An external gear pump runs its gears between two blocks, one at each end, which carry the journals and seal the gears' sides. Design the block; 600 a year.
- Gears: hardened steel, 12 teeth, 36.5 outside, 30 ± 0.01 wide, axes 31.4 apart, 1450 rpm. Oil trapped in the mesh must escape.
- Journals: 17.96, root radius 0.8, in bought liners 18 x 20 x 20 long. Oil leaking past them must reach the inlet.
- Body: 74.2 ± 0.03 long, bores 36.56, joined by a channel 30 wide, inlet bore 20 opposite outlet bore 14. Total end play 0.12 to 0.28.
- Outlet pressure: 160 bar, at worst 205, or about 11 kN a journal. It pushes the block off the gears over about 900 mm²; the block must stay on them.
- Back: a rubber band 2.2 x 2 under a strip 3 x 1 fences off outlet pressure, at radius 13 round the journals.

The block is a bearing, a side seal and a piston in one. It is milled from CuSn12 bronze, which runs well on hardened steel, and its thrust face is lapped.

- Thickness 22 ± 0.02: 74.2 − 30 − 2 × 22 leaves 0.2 of end play, 0.12 to 0.28 with tolerances.
- The 36.5 lobes slide in the 36.56 bores. The waist is 24.6 wide in the 30 channel, so outlet oil reaches the back.
- The back groove, 3.2 x 2.6, fences off an estimated 980 mm²: (980 − 900) × 16 = 1.3 kN onto the gears at 160 bar. Band and strip are 3 thick, so even 0.28 of play leaves them squeezed by 0.12.
- Steps 0.5 deep carry outlet pressure round the rim. About 60° is left for sealing, two tooth pitches of 30°.
- Pockets 1.5 deep beside the mesh free trapped oil, and grooves 1 deep in the back drain the liners to the inlet.
- Both halves mirror each other, so one block fits either end.

The part in CadQuery (millimetres):

```python
"""Bush block. Outlet pressure bears on 980 mm2 of its back and on 900 of its face, and holds it on the gears with 1.3 kN at 160 bar."""

from math import atan2, cos, degrees, hypot, radians, sin, sqrt
import cadquery as cq

LEAD_IN = 0.5
MODULE = 2.5
TEETH = 12
SHIFT = 0.3
GEAR_CENTRES = 31.4
GEAR_D = MODULE * (TEETH + 2 + 2 * SHIFT)
LINER_D = 20
BUSH_L = 22
BUSH_WAIST_R = 5.5
TRAP_RELIEF_X, TRAP_RELIEF_W, TRAP_RELIEF_R, TRAP_RELIEF_DEPTH = 3.3, 8, 3, 1.5
LOAD_SEAL_R = 13
LOAD_SEAL_END = 185
RIM_FEED_W, RIM_FEED_DEPTH, RIM_FEED_END_R, RIM_FEED_ARC = 1, 0.5, 2.5, (-45, 130)
LOAD_GROOVE_W = 3.2
LOAD_GROOVE_DEPTH = 2.6
LEAK_GROOVE_W, LEAK_GROOVE_DEPTH, LEAK_GROOVE_X = 3, 1, -13
GEAR_AXES = [(0, s * GEAR_CENTRES / 2) for s in (1, -1)]


def polar(r, angle):
    return r * cos(radians(angle)), r * sin(radians(angle))


def arc_slot(r, start, end, width, z):
    """The outline of a round-ended slot that runs round the upper gear axis."""

    def tip(angle, side):
        x, y = polar(r, angle)
        dx, dy = polar(width / 2, angle + side * 90)
        return x + dx, y + dy

    inner, outer = r - width / 2, r + width / 2
    middle = (start + end) / 2
    return (
        cq.Workplane("XY", origin=(*GEAR_AXES[0], z))
        .moveTo(*polar(inner, start))
        .threePointArc(polar(inner, middle), polar(inner, end))
        .threePointArc(tip(end, 1), polar(outer, end))
        .threePointArc(polar(outer, middle), polar(outer, start))
        .threePointArc(tip(start, -1), polar(inner, start))
        .close()
    )


def figure_eight():
    gear_r, axis_y = GEAR_D / 2, GEAR_CENTRES / 2
    reach = gear_r + BUSH_WAIST_R
    waist_x = sqrt(reach**2 - axis_y**2)  # the centre of the waist's arc
    x, y = waist_x * gear_r / reach, axis_y * BUSH_WAIST_R / reach  # where it meets the rim
    return (
        cq.Workplane("XY")
        .moveTo(x, y)
        .threePointArc((0, axis_y + gear_r), (-x, y))
        .threePointArc((BUSH_WAIST_R - waist_x, 0), (-x, -y))
        .threePointArc((0, -axis_y - gear_r), (x, -y))
        .threePointArc((waist_x - BUSH_WAIST_R, 0), (x, y))
        .close()
    )


def figure_three(width, z, depth):
    """The band that fences outlet pressure in behind a bush block: round both journals, and out to the rim."""
    spur = GEAR_D / 2 - LOAD_SEAL_R + width / 2
    half = arc_slot(LOAD_SEAL_R, -90, LOAD_SEAL_END, width, z).extrude(-depth).union(
        cq.Workplane("XY", origin=(*GEAR_AXES[0], z))
        .transformed(rotate=(0, 0, LOAD_SEAL_END))
        .center(LOAD_SEAL_R + spur / 2, 0)
        .rect(spur, width)
        .extrude(-depth)
    )
    link = (
        cq.Workplane("XY", origin=(0, 0, z))
        .rect(width, GEAR_CENTRES - 2 * LOAD_SEAL_R)
        .extrude(-depth)
    )
    return half.union(link).union(half.mirror("XZ"))


def trap_reliefs():
    """They free the oil that is trapped between meshing teeth."""
    x = TRAP_RELIEF_X + GEAR_D / 4
    return (
        cq.Workplane("XY")
        .pushPoints([(x, 0), (-x, 0)])
        .rect(GEAR_D / 2, TRAP_RELIEF_W)
        .extrude(TRAP_RELIEF_DEPTH)
        .edges("|Z")
        .fillet(TRAP_RELIEF_R)
    )


def rim_feed():
    """The step that leads outlet pressure round the tooth spaces, so that the last two teeth do the sealing."""
    r = GEAR_D / 2 - RIM_FEED_W + RIM_FEED_END_R
    return arc_slot(r, *RIM_FEED_ARC, 2 * RIM_FEED_END_R, 0).extrude(RIM_FEED_DEPTH)


body = (
    figure_eight()
    .extrude(BUSH_L)
    .cut(cq.Workplane("XY").pushPoints(GEAR_AXES).circle(LINER_D / 2).extrude(BUSH_L))
    .faces("<Z")
    .edges(cq.selectors.RadiusNthSelector(1))  # the bores, between the waist and the rim in size
    .chamfer(LEAD_IN)
)
body = body.cut(figure_three(LOAD_GROOVE_W, BUSH_L, LOAD_GROOVE_DEPTH))

# oil that has passed the bearings drains to the inlet, and unloads the shaft seal
for x, y in GEAR_AXES:
    dx, dy = x - LEAK_GROOVE_X, y
    body = body.cut(
        cq.Workplane("XY", origin=(0, 0, BUSH_L))
        .center((x + LEAK_GROOVE_X) / 2, y / 2)
        .slot2D(hypot(dx, dy) + LEAK_GROOVE_W, LEAK_GROOVE_W, degrees(atan2(dy, dx)))
        .extrude(-LEAK_GROOVE_DEPTH)
    )

feed = rim_feed()
result = body.cut(trap_reliefs()).cut(feed).cut(feed.mirror("XZ"))
```
